Each leg of a pipe probe has two links that meet at a wheel. This is the longer one. Four per probe make 160 a year.

Datum is the root pivot; the knee pivot is parallel to it, 128 mm away. Both use shoulder screws of 4.98 mm diameter. The shoulder is 35.1 mm long, and the nut tightens against its end without pinching the link.

At the root the link straddles a spider arm that is 23 mm wide over its bushes and 15 mm thick, and reaches 8 mm past the pivot. At the knee it straddles the other link, 26 mm wide over its bushes, which itself holds a wheel of 115 mm diameter. In use the link swings between 33 and 52 degrees to the probe's axis.

If a wheel catches, the whole tow pull of 1.5 kN falls on one leg: up to 1,500 / cos 52° = 2,440 N, say 2.5 kN, along the link. Expect water and grit.

Both neighbours sit between the link's cheeks, so it is a bar with a fork at each end. It is 35 mm wide, leaving 0.1 mm under the screw's shoulder, and 15 mm deep with rounded ends.

The root fork is 23.2 mm wide. Its floor is 13 mm from the pivot, and the arm's corner swings at 11 mm. The knee fork is 26.2 mm wide and starts 42 mm from the root, which is 28 mm clear of the tyre. Solid metal between the forks ties the cheeks together.

The knee cheeks are the thinnest, at 4.4 mm. Under 2.5 kN the screw bears on them with 2,500 / (2 × 4.4 × 5) = 57 MPa, and the section beside the 5.1 mm hole sees under 30 MPa. 6061-T6 carries that easily.

The link is milled from bar. Inner corners of 2.6 mm radius let a 5 mm cutter through, and the fork mouths flare to ease assembly. Hard anodising resists the grit.

The part in build123d (millimetres):

```python
"""Long link."""

import math
from build123d import *

LONG_LINK = 128
LINK_W, LINK_NARROW, LINK_DEEP, LINK_EDGE = 35, 25, 15, 0.5
LINK_STEP = (16, 21)                        # the short link narrows between these
ROOT_GAP = 23.2
KNEE_GAP = 26.2
ROOT_FLOOR = 13
LONG_FLOOR = 42
SLOT_R, LEAD_IN = 2.6, 0.5
BOLT_HOLE = 5.1


def fork(gap, floor, tip, more=0):
    """A slot from its floor out through the link's tip, with a lead-in at the mouth; more: wider all round."""
    way = math.copysign(1, tip - floor)
    half, floor = gap / 2 + more, floor - way * more
    side = [(half, floor), (half, tip - way * LEAD_IN), (half + 2 * LEAD_IN, tip + way * LEAD_IN)]
    with BuildSketch() as slot:
        Polygon(*side, *[(-x, y) for x, y in reversed(side)], align=None)
        fillet([v for v in slot.vertices() if abs(v.Y - floor) < 0.01], SLOT_R + more)
    return slot.sketch


length = LONG_LINK
knee_gap = KNEE_GAP
knee_floor = LONG_FLOOR
knee_hole = BOLT_HOLE
narrow = False

with BuildPart() as part:
    with BuildSketch(Plane.YZ):
        SlotCenterPoint((length / 2, 0), (0, 0), LINK_DEEP)
    extrude(amount=LINK_W / 2, both=True)
    chamfer([e for face in part.faces().filter_by(Axis.X) for e in face.edges()], LINK_EDGE)
    if narrow:
        with BuildSketch():
            Polygon((LINK_W / 2, LINK_STEP[0]), (LINK_W / 2, length + LINK_DEEP), (LINK_NARROW / 2, length + LINK_DEEP), (LINK_NARROW / 2, LINK_STEP[1]), align=None)
            mirror(about=Plane.YZ)
        extrude(amount=LINK_DEEP, both=True, mode=Mode.SUBTRACT)
        chamfer([e for e in part.edges() if abs(abs(e.center().X) - LINK_NARROW / 2) < 0.01 and e.center().Y > LINK_STEP[1] + 1], LINK_EDGE)
    with BuildSketch(Plane.YZ):
        Circle(BOLT_HOLE / 2)
        with Locations((length, 0)):
            Circle(knee_hole / 2)
    extrude(amount=LINK_W, both=True, mode=Mode.SUBTRACT)
    for gap, floor, tip in ((ROOT_GAP, ROOT_FLOOR, -LINK_DEEP / 2), (knee_gap, knee_floor, length + LINK_DEEP / 2)):
        extrude(fork(gap, floor, tip), amount=LINK_DEEP, both=True, mode=Mode.SUBTRACT)
        for side in (-1, 1):                                 # the fork's edges are chamfered on both faces
            loft([Pos(0, 0, side * (LINK_DEEP / 2 - LINK_EDGE + more)) * fork(gap, floor, tip, more) for more in (0, 2 * LINK_EDGE)], ruled=True, mode=Mode.SUBTRACT)

result = part.part
```
